This is the rearmost frame of a drone's foam pod. It steadies the tail boom and ties it to two longerons.

Take the centre line as x = 0 and heights from the ground. The boom is a 28 mm tube at height 153. The longerons are 8 mm tubes at x ±43, height 161. All three enter at right angles and are bonded. Two small rails, which carry the rear speed controller, butt against the front face at x ±16, height 124.5, and are bonded too.

The pod here is 126 mm wide outside, from height 109 to 240. Its foam has an internal rib whose inner edge is about 49 mm from the centre and at height 121 below; the frame should key into that rib.

The worst case is a 75 N landing on the rear leg, whose foot meets the ground 332 mm behind. With the boom's front seat 59 mm ahead, that puts about 500 N up on this frame. We need 300 a year, as light as is sensible.

The tubes enter this frame at right angles and the rails butt against it, so a flat plate is enough: 1.5 mm phenolic laminate, routed together with all its holes.

The holes are 28.1 and 8.1 mm, 0.1 mm over the tubes, which leaves a thin bond line and lets the plate itself set the spacing. The boom bears on the laminate with 500 / (28 × 1.5) = 12 MPa. Half the load going out to each longeron bends the plate with 250 N × 43 mm = 10.8 N·m; across the section through the boom's hole that is about 14 MPa.

The outline reaches about x ±53 and down to height 117, so its edges sit about 4 mm deep in the foam rib. It stops at height 180, since nothing above needs support. Two 16 × 20 mm windows save mass between boom and longerons and leave about 7 mm of web beside each hole. Corners are rounded to 5 mm.

The part in FreeCAD (millimetres):

```python
"""Rear bulkhead, drawn lying flat: y is the height above the ground, and z runs forward from the rear face."""

import FreeCAD as App
import Part
from FreeCAD import Vector

SIDES = (1, -1)  # left, right
TAIL_BOOM_Z = 153
TAIL_BOOM_D = 28
PLATE = 1.5
REAR_BULKHEAD = [(22, 117), (46, 134), (54, 163), (30, 180)]
LONGERON_X = 43
LONGERON_Z = 161
LONGERON_D = 8


def whole(half):
    """An outline from its left half."""
    return half + [(-x, y) for x, y in reversed(half)]


def outline(corners, radius):
    points = [Vector(x, y, 0) for x, y in corners]
    face = Part.Face(Part.makePolygon(points + points[:1]))
    solid = face.extrude(Vector(0, 0, PLATE))
    upright = [e for e in solid.Edges if abs(e.CenterOfMass.z - PLATE / 2) < 1e-6]
    return solid.makeFillet(radius, upright)


def holes(places, d):
    return [Part.makeCylinder(d / 2, PLATE, Vector(x, y, 0)) for x, y in places]


def windows(places, width, height, radius=4):
    w, h = width / 2, height / 2
    return [
        outline([(x - w, y - h), (x + w, y - h), (x + w, y + h), (x - w, y + h)], radius)
        for x, y in places
    ]


LONGERONS = [(side * LONGERON_X, LONGERON_Z) for side in SIDES]

plate = outline(whole(REAR_BULKHEAD), 5)
plate = plate.cut(
    holes(LONGERONS, LONGERON_D + 0.1)
    + holes([(0, TAIL_BOOM_Z)], TAIL_BOOM_D + 0.1)
    + windows([(-29, 143), (29, 143)], 16, 20)
)

result = plate
Part.show(result)
```
